Where a robot's cable bundle reaches a moving joint, this bracket grips it so that only the free length beyond twists; four go into each arm, 1,200 a year. It sits on a flat machined or cast face with two M5 threads 30 apart and holds a bought split grommet, made for a 36 mm hole in 2 mm sheet, with its middle 32 above that face and the sheet's front 18 in front of the line of threads. The leads, up to 9 thick each, arrive with their plugs already on and so cannot be threaded through a closed hole, and the place is reached by hand and can catch paint mist.

The grommet's groove calls for 2 mm sheet, so the bracket is S235, laser cut and bent once, then painted. This needs no tooling and makes all four places alike.

The upright is 48 wide and ends in a full round of the same width about the eye, which leaves a ring 6 mm wide round the 36 mm hole. A 10 mm gap at the top lets each 9 mm lead be laid in sideways. The grommet is then closed round the bundle.

The foot is 26 long, with two 5.5 mm holes 18 behind the upright's front face. The bend has a 2 mm inside radius, equal to the sheet, so it folds without cracking. Tumbling takes the sharp edges off before hands and cables touch them.

The part in OpenSCAD (millimetres):

```openscad
// Cable bracket.

$fn = 96;

eps = 0.01;

CLEARANCE = 5.5;  // M5

// cable bracket: width, foot, height of the eye, eye, sheet
width = 48;
foot = 26;
height = 32;
eye = 36;
sheet = 2;
BRACKET_HOLES = [[-18, -15], [-18, 15]];
EYE_GAP = 10;

function bend(r, angles) =
    [for (a = angles) [-2 * sheet + r * cos(a), 2 * sheet + r * sin(a)]];

module section() {
    step = 360 / $fn;
    polygon(concat(
        [[-foot, 0]],
        bend(2 * sheet, [-90 : step : 0]),
        [[0, height], [-sheet, height]],
        bend(sheet, [0 : -step : -90]),
        [[-foot, sheet]]
    ));
}

// Extrudes a (y, z) profile through the upright sheet, and past both faces by over.
module upright(over = 0) {
    translate([-sheet - over, 0, 0])
        rotate([90, 0, 90])
            linear_extrude(sheet + 2 * over)
                children();
}

difference() {
    union() {
        rotate([90, 0, 0])
            linear_extrude(width, center = true)
                section();
        upright()
            translate([0, height])
                circle(d = width);
    }

    // eye, open at the top
    upright(eps) {
        translate([0, height])
            circle(d = eye);
        translate([0, height + width / 2])
            square([EYE_GAP, width], center = true);
    }

    for (at = BRACKET_HOLES)
        translate([at[0], at[1], -eps])
            cylinder(d = CLEARANCE, h = sheet + 2 * eps);
}
```
